A printed panel, 228 × 150 mm and 2 mm thick, is glued to a backing plate on the left flank of a driverless truck. You are designing the backing plate.

With the panel's centre as datum:
- the flank is flat painted steel, with four M3 threads at ±110 mm along the truck and ±79.5 mm in height;
- the screws have button heads of 5.7 mm diameter, and must stay reachable with the panel in place;
- there is free flat surface for at least 20 mm around the panel.

It is wiped down often, and people brush past it at shin height. The panel is changed when the truck moves to another site. 60 a year.

The plate only has to stay flat, resist wiping and show a clean border, so it is 2 mm aluminium sheet, laser-cut and tumbled. Tumbling takes the sharpness off the edges that people brush past, and bare aluminium has no paint to wear off.

It is 232 × 168 mm. Above and below the panel that leaves a rim 9 mm wide. The screw holes lie in the middle of that rim, 4.5 mm from the edge, so a 5.7 mm head clears the panel by about 1.6 mm. The plate can be unscrewed with the panel on it. At the ends the rim is only 2 mm, because no screws sit there.

The holes are 3.4 mm for M3, which absorbs small errors in the flank's threads. The corners are rounded to 2 mm.

The model, in FreeCAD:

```python
"""Plaque."""

import FreeCAD as App
import Part
from FreeCAD import Vector

CLEAR = {3: 3.4, 4: 4.5, 5: 5.5, 6: 6.6, 8: 9, 10: 11, 12: 13.5, 16: 17.5}  # ISO 273 clearance holes


def grid(xs, ys):
    return [(x, y) for x in xs for y in ys]


def both(v):
    return -v, v


PLAQUE_W = 232
PLAQUE_H = 168
PLAQUE_T = 2
PLAQUE_FIXING = grid(both(PLAQUE_W / 2 - 6), both(PLAQUE_H / 2 - 4.5))


def holes(points, d, depth):
    return [Part.makeCylinder(d / 2, depth + 2, Vector(x, y, -1)) for x, y in points]


def make_plaque():
    plate = Part.makeBox(PLAQUE_W, PLAQUE_H, PLAQUE_T, Vector(-PLAQUE_W / 2, -PLAQUE_H / 2, 0))
    corners = [e for e in plate.Edges if abs(e.CenterOfMass.z - PLAQUE_T / 2) < 1e-6]
    plate = plate.makeFillet(2, corners)
    return plate.cut(holes(PLAQUE_FIXING, CLEAR[3], PLAQUE_T))


result = make_plaque()
Part.show(result)
```
